- Keeps hose water from passing between a switch's front frame and the cabinet door, to IP65. 20,000 a year.
- Datum: the shaft axis, which is the centre of the door drilling.
- Door: painted sheet with a central 22.5 mm hole and four 5 mm holes on a 68 mm square.
- Frame: flat back. Slots that let water through begin 41.3 mm from the centre on all four sides.
- Collars on the frame, 8 mm across and 1.7 mm high, surround the four screws and stop on the door. They set the gap that has to be sealed.
- Clamping comes only from four 4.2 mm screws in plastic bosses, so the closing force must stay low.
- The seal must follow small unevenness in sheet and paint, and stay elastic for years on a door that is hosed down.

Soft closed-cell EPDM foam suits this joint: it closes under light screws, does not soak up water, and stays elastic for years. A flat ring of it is cut on a steel-rule die.

The foam is 2.5 mm thick and is squeezed to the 1.7 mm left by the collars, which is 32 %. That takes up uneven paint and sheet, and the collars prevent crushing.

- **Outside.** It is 82 mm square, so its edge stays 0.3 mm inside the frame's slots.
- **Window.** A 66 mm opening leaves strips 8 mm wide. A full sheet with only the door's holes in it would have about 2.6 times the area, and need that much more force from the screws.
- **Window corners.** Their radius is 16 mm, which leaves 4 mm of foam inside each screw hole. With square corners the holes would break into the window.
- **Screw holes.** At 8 mm they fit round the collars and locate the gasket. At least 3 mm of foam remains outside them.

The part in FreeCAD (millimetres):

```python
"""Gasket. Drawn at its free thickness; the frame squeezes it by a third."""

import FreeCAD as App
import Part
from FreeCAD import Vector

GASKET_T = 2.5
GASKET, FIXING = 82, 68  # door drilling: four holes of 5 on a 68 square and one of 22.5
GASKET_R, GASKET_HOLE, GASKET_WINDOW, GASKET_WINDOW_R = 4, 8, 66, 16


def rounded_square(size, radius):
    box = Part.makeBox(size, size, GASKET_T, Vector(-size / 2, -size / 2, 0))
    uprights = [e for e in box.Edges if e.BoundBox.ZLength > GASKET_T / 2]
    return box.makeFillet(radius, uprights)


gasket = rounded_square(GASKET, GASKET_R)
gasket = gasket.cut(rounded_square(GASKET_WINDOW, GASKET_WINDOW_R))
for x in (-FIXING / 2, FIXING / 2):
    for y in (-FIXING / 2, FIXING / 2):
        gasket = gasket.cut(Part.makeCylinder(GASKET_HOLE / 2, GASKET_T, Vector(x, y, 0)))

result = gasket
Part.show(result)
```
